At the end of an arm link, this housing carries the hinge for the next link. Heights are from its underside. The link's end face is 70 mm wide (64 mm on the link at the shoulder) and 30 mm high and stands 33 mm from the hinge axis; it has M4 threads 28 mm to each side at 7.5 and 22.5 mm height, and 4.1 mm dowel holes 14 mm to each side at 10 mm. The hinge is a 12 mm shaft with a 15 mm shoulder that ends at 1.5 mm, in two 12 x 24 x 6 mm bearings; its pulley starts just above 30 mm. The next link turns 2 mm below, up to 93 degrees to each side of straight, and its motor, 36 mm across, stands up beside this part and sweeps past 30.5 mm from the axis. A 6 mm stop peg must point down into that link, 25 mm from the axis on the link's side. The hinge sees 12.5 N m of torque and 7 N m of tilt. Four a year.

The bearings have to hold the tilt, so they go as far apart as 30 mm of height allows. One starts at 1.5 mm and the other ends flush with the top, which puts their centres 22.5 mm apart: 7 N m becomes about 310 N on each, besides the belt's pull.

Both press into a single 24 mm bore, milled from one side so that they line up. A 1.5 mm lip and a circlip groove shut in the lower one, and the lip's 21 mm opening clears the shaft's shoulder.

The nose is a 20 mm radius: 8 mm of wall round the bearings, and 10.5 mm clear of the passing motor. Behind it a foot 16 mm thick and 70 mm wide takes four M4 screws, with 4.5 mm fillets into the nose. At 93 degrees the motor comes within 1.7 mm of the foot's front corners, so the foot must not get thicker. Two pressed dowels locate it.

The peg's hole is 13 mm deep, so that 12 mm of peg is held against 12.5 N m / 25 mm = 500 N. The part is milled from 6061-T6 plate.

CAD program (CadQuery, mm):

```python
"""End cap."""

import cadquery as cq

CLEAR = {3: 3.4, 4: 4.5, 5: 5.5, 6: 6.6, 8: 9}
LEAD_IN = 0.5  # chamfer on seats and shaft ends
TIGHT = 0.02  # comes off a seat that a bearing or a dowel is pressed into
BEARINGS = {6901: (12, 24, 6), 6902: (15, 28, 7), 7202: (15, 35, 11), 6803: (17, 26, 5), 6903: (17, 30, 7), 6003: (17, 35, 10)}
CIRCLIPS = {24: (25.2, 4.4, 2.6, 5.2, 2), 35: (37, 5.4, 3.4, 6.8, 2.5)}  # DIN 472, by bore: groove, lug, back, gap, eye
CIRCLIP_T, CIRCLIP_PLAY = {24: 1.2, 35: 1.5}, 0.1
ARC_R = 25
PEG_D = 6
PEG_SEAT = 12  # how deep a peg is pressed in
LINK_W = 70
LINK_T = 30
END_CAP_X, END_CAP_T, LUG_R, LUG_FILLET = 33, 16, 20, 4.5  # the cap's back, from its axis
END_CAP_LIP, END_CAP_WAY = 1.5, 21  # both bearings share one bore; a lip and a circlip shut the deep one in
END_SCREWS = (56, 15)
END_DOWELS = (28, 10)
DOWEL_D = 4


def reamed(plane, spot, d, depth):
    """A blind reamed hole, from the spot along the plane's y axis."""
    return (
        cq.Workplane(plane, origin=spot)
        .polyline([
            (0, 0),
            (d / 2 + LEAD_IN, 0),
            (d / 2, LEAD_IN),
            (d / 2, depth),
            (0, depth + 0.3 * d),  # the drill's point
        ])
        .close()
        .revolve(360, (0, 0), (0, 1))
    )


END_DOWEL_SPOTS = [(side * END_DOWELS[0] / 2, END_DOWELS[1]) for side in (-1, 1)]
BORE = BEARINGS[6901][1]
CAP_GROOVE = (0, 0, END_CAP_LIP + BEARINGS[6901][2])
FRONT = END_CAP_T - END_CAP_X

cap = (
    cq.Workplane("XY")
    .moveTo(-END_CAP_X, -LINK_W / 2)
    .lineTo(FRONT, -LINK_W / 2)
    .lineTo(FRONT, -LUG_R)
    .lineTo(0, -LUG_R)
    .threePointArc((LUG_R, 0), (0, LUG_R))
    .lineTo(FRONT, LUG_R)
    .lineTo(FRONT, LINK_W / 2)
    .lineTo(-END_CAP_X, LINK_W / 2)
    .close()
    .extrude(LINK_T)
    .edges("|Z")
    .edges(cq.selectors.BoxSelector((FRONT - 1, -LUG_R - 1, 0), (FRONT + 1, LUG_R + 1, LINK_T)))
    .fillet(LUG_FILLET)
)

# bearing bore
cap = (
    cap.faces(">Z")
    .workplane(origin=(0, 0, LINK_T))
    .cboreHole(END_CAP_WAY, BORE - TIGHT, LINK_T - END_CAP_LIP)
    .edges(cq.selectors.NearestToPointSelector((0, 0, LINK_T)))
    .chamfer(LEAD_IN)
)

# screws and dowels in the back
screws = (
    cq.Workplane("YZ", origin=(-END_CAP_X, 0, LINK_T / 2))
    .rarray(*END_SCREWS, 2, 2)
    .circle(CLEAR[4] / 2)
    .extrude(END_CAP_T)
)
cap = cap.cut(screws)
for y, z in END_DOWEL_SPOTS:
    cap = cap.cut(reamed("ZX", (-END_CAP_X, y, z), DOWEL_D - TIGHT, 8))

# peg
cap = cap.cut(reamed("XZ", (-ARC_R, 0, 0), PEG_D - TIGHT, PEG_SEAT + 1))

# circlip groove
groove = (
    cq.Workplane("XY", origin=CAP_GROOVE)
    .circle(CIRCLIPS[BORE][0] / 2)
    .extrude(CIRCLIP_T[BORE] + CIRCLIP_PLAY)
)
cap = cap.cut(groove)

result = cap
```
